We need the floor of a chess robot's timber base. Two a year, used in a classroom.

Four grooved aprons close round it. Their inner faces leave 672 x 531 mm, and the grooves are 6 mm deep and 9.2 mm high. The datum is the middle of the floor, x right, y away from the player.

On top:
- chessboard posts, 18 mm across, at x = -164 and 236, y = -159.5, 5.5 and 172.5
- three posts for a wiring strip at x = 310, y = -244.5, 0.5 and 245.5, bolted right through
- two circuit boards on 5 mm spacers: holes 66 x 160 mm apart round (-266, -104.5), and 86 x 120 mm apart round (-276, 100.5)

Below hangs a 0.55 kg power supply, its two straps fixed at x = -104 and -24, y = 97.8 and 251.2. Its 4 mm lead comes up near (-299, 205.5).

The board weighs 2.5 kg, and someone may lean on it with 100 N. Keep the floor under 3 kg.

The grooves settle the thickness: 9 mm plywood slides into 9.2 mm. At 683 x 542 mm it enters each groove by 5.5 mm and leaves 0.5 mm at each edge, so the aprons close without trimming. A sheet sold as 9 mm can measure up to 9.5 mm, and paint adds to that, so the outer 6 mm stays bare and is sanded on the underside until it slides in the groove. The floor weighs about 2.2 kg.

For the leaning hand I take a strip 200 mm wide across the 531 mm span. The moment is 100 x 531 / 4 = 13,300 N mm and the section modulus 2,700 mm³, so 4.9 MPa, which is low for plywood.

The outline and most holes are routed from above. The six chessboard posts are screwed from below, so those holes are countersunk on the underside and follow in a jig. The strap holes are countersunk on top. The circuit boards get 2 mm pilots that stop inside the sheet, and the wiring strip's bolts get 3.4 mm through holes. A 16 mm window passes the supply's lead. Grey paint seals the faces inside the bare rim.

The model, in CadQuery:

```python
"""Deck. Its origin is the middle of its underside.

The places below are counted from the chessboard's middle, which lies at x = 36, y = -49.5 from there; seen_from shifts them.
"""

import cadquery as cq

SQUARE = 55
PLY = 9
TIMBER = 20
LEFT, RIGHT, FRONT, REAR = -412, 340, -236, 335  # outer sides of the base; outer faces of the front and rear aprons
MID_X, MID_Y = (LEFT + RIGHT) / 2, (FRONT + REAR) / 2
INSIDE_W = RIGHT - LEFT - 4 * TIMBER
GROOVE_DEPTH = 6
DECK_W, DECK_L = INSIDE_W + 2 * GROOVE_DEPTH - 1, REAR - FRONT - 2 * TIMBER + 2 * GROOVE_DEPTH - 1
DECK_WINDOW = (-335, 255, 16)  # x, y and diameter, for the supply's lead
BOARD_SPACERS = [(x, y) for y in (222, SQUARE, -2 * SQUARE) for x in (-200, 200)]  # the chessboard posts
LATTICE_X = 274
LATTICE_Y = 50
LATTICE_HOLES = (-245, 0, 245)
PCB_T = 1.6
PCB_LIFT = 5
PCB_MARGIN = 5
SCAN_PCB, SCAN_AT = (76, 170), (-302, -55)
MOTION_PCB, MOTION_AT = (96, 130), (-312, 150)
SUPPLY = (67, 167, 35)
SUPPLY_AT = (-100, 224)
STRAP_W = 20
STRAP_LEG = 12
STRAP_T = 3
STRAP_Y = [SUPPLY_AT[1] + s * (SUPPLY[1] / 2 + 0.2 + STRAP_T - STRAP_W / 2) for s in (-1, 1)]
M3_CLEAR = 3.4


def seen_from(origin, points):
    return [(x - origin[0], y - origin[1]) for x, y in points]


def pcb_holes(size, x=0, y=0):
    return [(x + a * (size[0] / 2 - PCB_MARGIN), y + b * (size[1] / 2 - PCB_MARGIN)) for a in (-1, 1) for b in (-1, 1)]


DECK_AT = (MID_X, MID_Y)
BOLTED_SPACERS = [(LATTICE_X, LATTICE_Y + y) for y in LATTICE_HOLES]
STRAP_SPOTS = [(SUPPLY_AT[0] + s * (SUPPLY[0] + STRAP_LEG + 1) / 2, y) for y in STRAP_Y for s in (-1, 1)]
PCB_SPOTS = pcb_holes(SCAN_PCB, *SCAN_AT) + pcb_holes(MOTION_PCB, *MOTION_AT)

# Screw diameters, and the length of those that hold the circuit boards
SPACER_SCREW = 4
STRAP_SCREW = 3
PCB_SCREW, PCB_SCREW_LENGTH = 2.9, 13
PILOT_DEPTH = PCB_SCREW_LENGTH - (PCB_LIFT + PCB_T) + 1

PANEL_CORNER = 4

sheet = (
    cq.Workplane("XY")
    .box(DECK_W, DECK_L, PLY, centered=(True, True, False))
    .edges("|Z")
    .fillet(PANEL_CORNER)
)

# Chessboard posts, screwed on from below, where y runs the other way
sheet = (
    sheet.faces("<Z")
    .workplane(origin=(0, 0, 0))
    .pushPoints([(x, -y) for x, y in seen_from(DECK_AT, BOARD_SPACERS)])
    .cskHole(SPACER_SCREW + 0.5, 2 * SPACER_SCREW, 90)
)

# Straps of the supply, screwed on from above
sheet = (
    sheet.faces(">Z")
    .workplane(origin=(0, 0, 0))
    .pushPoints(seen_from(DECK_AT, STRAP_SPOTS))
    .cskHole(STRAP_SCREW + 0.5, 2 * STRAP_SCREW, 90)
)

# Pilot holes for the circuit boards
sheet = (
    sheet.faces(">Z")
    .workplane(origin=(0, 0, 0))
    .pushPoints(seen_from(DECK_AT, PCB_SPOTS))
    .hole(round(0.7 * PCB_SCREW, 1), PILOT_DEPTH)
)

# Window for the lead, and the bolted spacers
sheet = (
    sheet.faces(">Z")
    .workplane(origin=(0, 0, 0))
    .pushPoints(seen_from(DECK_AT, [DECK_WINDOW[:2]]))
    .hole(DECK_WINDOW[2])
)
sheet = (
    sheet.faces(">Z")
    .workplane(origin=(0, 0, 0))
    .pushPoints(seen_from(DECK_AT, BOLTED_SPACERS))
    .hole(M3_CLEAR)
)

result = sheet
```
